A drive wheel, 150 mm in diameter and 50 wide, throws dust up at cables and electronics. Cover its top and both upper flanks.

The wheel turns on a steel arm plate. Its inner face is 5 mm outboard of the plate, and a side panel passes 59 mm outboard of the plate. The plate has two M4 threads, 91 mm ahead of and behind the axle and 19 mm above it. Guard, wheel and plate move together.

The frame does not move with them. A cross wall has its lower corner 80 mm ahead of the axle and 61 mm above it. Over the wheel a light is fixed to the side panel's inside: its guide stands 57 mm off the arm plate, from 86 mm above the axle upward, and its LED strip 55 mm off the plate, from 97 mm upward. Further than 58 mm ahead of the axle both slope down: 80 mm ahead, the guide begins about 58 mm above the axle and the strip about 76 mm.

The arm swings on a pivot 180 mm ahead of the axle and 13 mm below it. At the end of its travel it is tilted by 3.5° and the wheel rises 11 mm. Next to the cross wall the guard rises only about 6 mm, and also moves about 4 mm forward.

Make it for 400 a year; it only carries itself.

With no load to carry, thin sheet is enough: 1.5 mm DC01, laser-cut, folded and zinc-plated.

The hood is 52 wide and starts 3 mm off the arm plate, so it ends level with the wheel's outer face, 55 mm off the plate. If it were only as wide as the wheel, 50, the tyre's outer 2 mm would stay uncovered. It ends 4 mm short of the side panel and 2 mm short of the light's guide, and at the end of travel its top stays 2 mm below the LED strip. Top and legs stand 80 mm from the axle, 5 mm clear of the tyre. The legs reach down to 10 mm below the axle.

Square upper corners would run into the cross wall even at rest. I fold them at 45° instead, two bends a corner. That keeps about 4 mm to the wall at the end of travel and still leaves over 11 mm to the tyre.

An ear 14 wide is folded out from each leg onto the plate, with a 4.5 hole for its screw. Hood and ears are one blank.

The part in OpenSCAD (millimetres):

```openscad
// Mudguard. A folded hood with an ear on each leg; z = 0 lies on the arm plate and z points outboard. The axle is at x = y = 0, and y is up.

$fn = 96;

// mudguard; its legs run between these heights over the axle
GUARD_R = 80;
GUARD_T = 1.5;
GUARD_W = 52;
GUARD_LEG = [-10, 43];
GUARD_EAR = [97, 14];    // reach and width
GUARD_SCREW = [91, 19];  // x and height
CLEAR_4 = 4.5;           // clearance hole for M4

t = GUARD_T;
r = GUARD_R + t / 2;
low = GUARD_LEG[0];
knee = GUARD_LEG[1];
run_out = 4 * t;  // outlines run this far past the sheet's cut ends
eps = 0.01;

// Sheet of thickness t centred on a convex outline, with bends of radius 1.5 * t
module sheet(points) {
    difference() {
        offset(r = 2 * t) offset(delta = -1.5 * t) polygon(points);
        offset(r = t) offset(delta = -1.5 * t) polygon(points);
    }
}

module hood() {
    translate([0, 0, 2 * t])
        linear_extrude(GUARD_W)
            intersection() {
                sheet([
                    [-r, low - run_out], [-r, knee], [-knee, r],
                    [knee, r], [r, knee], [r, low - run_out]
                ]);
                translate([-r - t, low]) square([2 * (r + t), r + t - low]);
            }
}

// Ear on the +x leg
module ear() {
    x_end = GUARD_EAR[0];
    z_end = 3 * t;
    translate([0, GUARD_SCREW[1], 0])
        rotate([90, 0, 0])
            linear_extrude(GUARD_EAR[1], center = true)
                intersection() {
                    sheet([
                        [r, z_end + run_out], [r, t / 2],
                        [x_end + run_out, t / 2], [x_end + run_out, z_end + run_out]
                    ]);
                    translate([r - t, -t]) square([x_end - r + t, z_end + t]);
                }
}

difference() {
    union() {
        hood();
        for (m = [0, 1]) mirror([m, 0, 0]) ear();
    }
    for (side = [-1, 1])
        translate([side * GUARD_SCREW[0], GUARD_SCREW[1], -eps])
            cylinder(d = CLEAR_4, h = t + 2 * eps);
}
```
